Background: a double-acting piston that moves two gripper jaws through upright pins. H is height above the mounting face; the axis lies at H 13.5, and lengths run from mid-travel.

- Bores: two facing 20 mm blind bores, floors 47 mm apart, which stop the 8.34 mm travel. They are full size only beyond 10.5 mm from the middle. An 8.4 mm stub stands 2.9 mm proud of each floor.
- Only the split guide rings (17.4 mm inside, 2.8 wide, inner bead 16.7 by 0.9) and lip seals (20 by 16 by 2) touch the bore.
- Pins: 4 mm, 11.5 mm either side of the axis. The jaws, from H 40.2 up, resist with 251 N in all at H 41.2.
- A fixed pillar, 13 mm wide, H 34 to 39.2, lower corners R4.3, must stop the piston turning.
- M4 screws pass 13.9 mm either side at H 21.6.
- Two 4 by 3 mm magnets face switches at the sides.
- 5 to 60 °C; 5,000 a year.

One moulding in glass-filled polyamide gives spool, neck and fork together, and at 5,000 a year it pays for its tool. The seal grooves and ring seats are then turned, so no flash line crosses a seal.

The length is 47 − 8.34 = 38.66 mm. The seal grooves start 14.2 mm from the middle, so at full travel the lips are still in full-size bore. Both ends are cupped to 12 mm, which clears the stubs and evens out the walls.

The neck passes between the M4 screws at 19.2 mm wide and 10 mm thick. The jaws' 251 N acts about 18 mm above its foot and bends it to some 14 MPa. A 3.4 mm hollow, cored from above, leaves 3.3 mm walls that cool evenly.

The fork is milled 13.05 mm wide, for 0.05 mm of play on the pillar, with 3 mm root radii. The magnets drop into side pockets, and small lugs are staked over them with heat.

The part in build123d (millimetres):

```python
"""Piston, built lying down: Y is the height H above the mounting face, and Z runs along the piston's axis from its middle."""

from functools import cache
from math import radians, tan
from build123d import *

STROKE = 7  # of each jaw
SLOT_ANGLE = 50
RATIO = tan(radians(SLOT_ANGLE))
PISTON_STROKE = RATIO * STROKE
DRAFT = 1
STOCK = 0.3
POCKET_R = 1
AXIS_H = 13.5
BORE_D, BORE_DEPTH = 20, 23.5
PILLAR_X = 6.5
FORK_PLAY = 0.05
PISTON_LENGTH, PISTON_D, PISTON_CHAMFER = 2 * BORE_DEPTH - PISTON_STROKE, 19.3, 0.3  # only the guide rings and lip seals touch the bore
COLLAR_D, COLLAR_LENGTH, CUP_D, MOULD_DRAFT = 19.7, 16, 12, 0.5
SEAL_BORE = 16
GROOVE_START, GROOVE_WIDTH = 14.2, 2.2
BAND_BORE = 17.4
BEAD_D, BEAD_WIDTH, BEAD_PLAY = 16.7, 0.9, 0.1  # the ring's inner bead snaps into a groove
BAND_Z = (GROOVE_START + GROOVE_WIDTH + PISTON_LENGTH / 2) / 2
DRIVER_THICK, DRIVER_TOP, DRIVER_R, NECK_R, FLARE_R = 10, 39.7, 1.5, 1.5, 5
STEM_X, STEM_TOP, HORN_X, HORN_BOTTOM = 9.6, 23.5, 16, 29
HOLLOW_THICK, HOLLOWS = 3.4, ((11.4, 18), (7, 8))  # width and floor; cored from above, so that the neck is a closed box
FORK_X, FORK_BOTTOM, FORK_R = PILLAR_X + FORK_PLAY / 2, 33.3, 3
PIN_D = 4
PIN_X = 11.5
PIN_TOP = 42.3
PIN_SHANK = 10
PIN_LEAD = 0.3
PIN_CORE_D, PIN_CORE_EXTRA = 3.45, 0.6  # as moulded, before reaming
MAGNET_D = 4
MAGNET_THICK = 3
MAGNET_X = 7.1
MAGNET_PLAY = 0.2
LUG_WIDTH, LUG_REACH, LUG_END = 1.5, 0.8, 9.3  # heat-staked over each magnet
DRIVER_SIDE = [(STEM_X, AXIS_H), (STEM_X, STEM_TOP), (HORN_X, HORN_BOTTOM), (HORN_X, DRIVER_TOP)]
DRIVER_FORK = [(FORK_X - STOCK, DRIVER_TOP), (FORK_X - STOCK, FORK_BOTTOM + STOCK)]  # as moulded
STANDING = (Align.CENTER, Align.CENTER, Align.MIN)


def lean(length, angle):
    return length * tan(radians(angle))


def panel(x0, x1, h0, h1, radius=0):
    """A rectangle between two corners."""
    with BuildSketch() as sketch:
        with Locations(((x0 + x1) / 2, (h0 + h1) / 2)):
            Rectangle(x1 - x0, h1 - h0)
        if radius:
            fillet(sketch.vertices(), radius)
    return sketch.sketch


def symmetric(half, radius=0):
    """An outline from its right half, listed upward."""
    with BuildSketch() as sketch:
        Polygon(*half, *[(-x, h) for x, h in reversed(half)], align=None)
        if radius:
            fillet(sketch.vertices(), radius)
    return sketch.sketch


def driver_outline(half):
    """The neck flares in a wide arc round the upper cylinder screws, and the fork has round roots."""
    with BuildSketch() as sketch:
        add(symmetric(half))
        for height, radius in ((STEM_TOP, FLARE_R), (HORN_BOTTOM, DRIVER_R), (DRIVER_TOP, POCKET_R), (FORK_BOTTOM + STOCK, FORK_R)):
            if any(h == height for _, h in half):
                fillet(sketch.vertices().filter_by_position(Axis.Y, height - 0.01, height + 0.01), radius)
    return sketch.sketch


def turned(*profile):
    """A solid of revolution about Z, from (radius, z) corners."""
    with BuildPart() as part:
        with BuildSketch(Plane.XZ):
            Polygon(*profile, align=None)
        revolve(axis=Axis.Z)
    return part.part


def pin_holes(diameter, extra=0):
    with BuildPart() as holes:
        with BuildSketch(Plane.XZ.offset(-PIN_TOP)), Locations((-PIN_X, 0), (PIN_X, 0)):
            Circle(diameter / 2)
        extrude(amount=PIN_TOP - DRIVER_TOP + PIN_SHANK + extra)
    return holes.part


def magnet_pocket():
    """Open toward a switch slot. It takes a disc whose axis lies along the piston's."""
    width = MAGNET_D + MAGNET_PLAY
    with BuildPart() as pocket:
        with BuildSketch(), Locations((MAGNET_X + MAGNET_D, AXIS_H)):
            SlotCenterToCenter(2 * MAGNET_D, width)
        extrude(amount=(MAGNET_THICK + MAGNET_PLAY) / 2, both=True)
    return pocket.part


def driver_cores():
    """What is cored from above: the neck's hollow and both pin holes."""
    with BuildPart() as cores:
        for width, floor in HOLLOWS:
            with BuildSketch(Plane.XZ.offset(-PIN_TOP)):
                SlotOverall(width, HOLLOW_THICK)
            extrude(amount=PIN_TOP - floor, taper=MOULD_DRAFT)
        add(pin_holes(PIN_CORE_D, PIN_CORE_EXTRA))
    return cores.part


@cache
def piston_moulding():
    """Spool and forked driver as moulded: both ends cupped, the neck hollow and blended into the spool."""
    face, end = DRIVER_THICK / 2, PISTON_LENGTH / 2
    with BuildPart() as spool:
        with BuildSketch(Plane.XZ) as section:
            Polygon((0, 0), (BORE_D, 0), (BORE_D, face), (COLLAR_D / 2 - lean(face, MOULD_DRAFT), face), (COLLAR_D / 2 - lean(end, MOULD_DRAFT), end), (0, end), align=None)
            fillet(section.vertices().sort_by_distance((COLLAR_D / 2, face))[0], NECK_R)
        revolve(axis=Axis.Z)
    with BuildPart() as piston:
        extrude(driver_outline(DRIVER_SIDE + DRIVER_FORK), face + NECK_R)
        draft(piston.faces().filter_by(Axis.Z, reverse=True), Plane.XY, DRAFT)
        with BuildPart(mode=Mode.INTERSECT):
            extrude(panel(-2 * HORN_X, 2 * HORN_X, 0, PIN_TOP), face)
            add(Pos(0, AXIS_H) * spool.part)
        with Locations((0, AXIS_H)):
            Cone(COLLAR_D / 2, COLLAR_D / 2 - lean(end, MOULD_DRAFT), end, align=STANDING)
        with Locations((0, AXIS_H, face)):
            Cone(CUP_D / 2 - lean(end - face, MOULD_DRAFT), CUP_D / 2, end - face, align=STANDING, mode=Mode.SUBTRACT)
        fillet(piston.edges(Select.LAST).filter_by(GeomType.CIRCLE).sort_by(Axis.Z)[0], DRIVER_R)
        mirror(about=Plane.XY)
        add(driver_cores(), mode=Mode.SUBTRACT)
        with Locations(Rot(), Rot(Y=180)):
            add(magnet_pocket(), mode=Mode.SUBTRACT)
    return piston.part


def piston_blank():
    """Grooves and ring seats turned, fork milled and pin holes reamed, before the magnets are staked in."""
    land, root, seat, end, outside = PISTON_D / 2, SEAL_BORE / 2, BAND_BORE / 2, PISTON_LENGTH / 2, COLLAR_D / 2
    bead, half, groove_end = (BEAD_D - BEAD_PLAY) / 2, (BEAD_WIDTH + BEAD_PLAY) / 2, GROOVE_START + GROOVE_WIDTH
    with BuildPart() as piston:
        add(piston_moulding())
        skin = turned((outside, COLLAR_LENGTH / 2), (outside, end), (seat - PISTON_CHAMFER, end), (seat, end - PISTON_CHAMFER),
                      (seat, BAND_Z + half), (bead, BAND_Z + half), (bead, BAND_Z - half), (seat, BAND_Z - half),
                      (seat, groove_end), (root, groove_end), (root, GROOVE_START), (land, GROOVE_START), (land, COLLAR_LENGTH / 2 + outside - land))
        with Locations((0, AXIS_H)), Locations(Rot(), Rot(Y=180)):
            add(skin, mode=Mode.SUBTRACT)
        extrude(panel(-FORK_X, FORK_X, FORK_BOTTOM, PIN_TOP + FORK_R, FORK_R), DRIVER_THICK, both=True, mode=Mode.SUBTRACT)
        add(pin_holes(PIN_D), mode=Mode.SUBTRACT)
        with Locations(Plane.XZ.offset(-DRIVER_TOP)), Locations((-PIN_X, 0), (PIN_X, 0)):
            Cone(PIN_D / 2 + PIN_LEAD, PIN_D / 2 - PIN_LEAD, 2 * PIN_LEAD, align=STANDING, mode=Mode.SUBTRACT)
    return piston.part


with BuildPart() as piston:
    add(piston_blank())
    with BuildSketch():
        with Locations((MAGNET_X, AXIS_H)):
            Rectangle(LUG_END - MAGNET_X, MAGNET_D + MAGNET_PLAY, align=(Align.MIN, Align.CENTER))
            Rectangle(2 * MAGNET_D, MAGNET_D + MAGNET_PLAY - 2 * LUG_REACH, mode=Mode.SUBTRACT)
            Circle(MAGNET_D / 2, mode=Mode.SUBTRACT)
        mirror(about=Plane.YZ)
    extrude(amount=LUG_WIDTH / 2, both=True)

result = piston.part
```
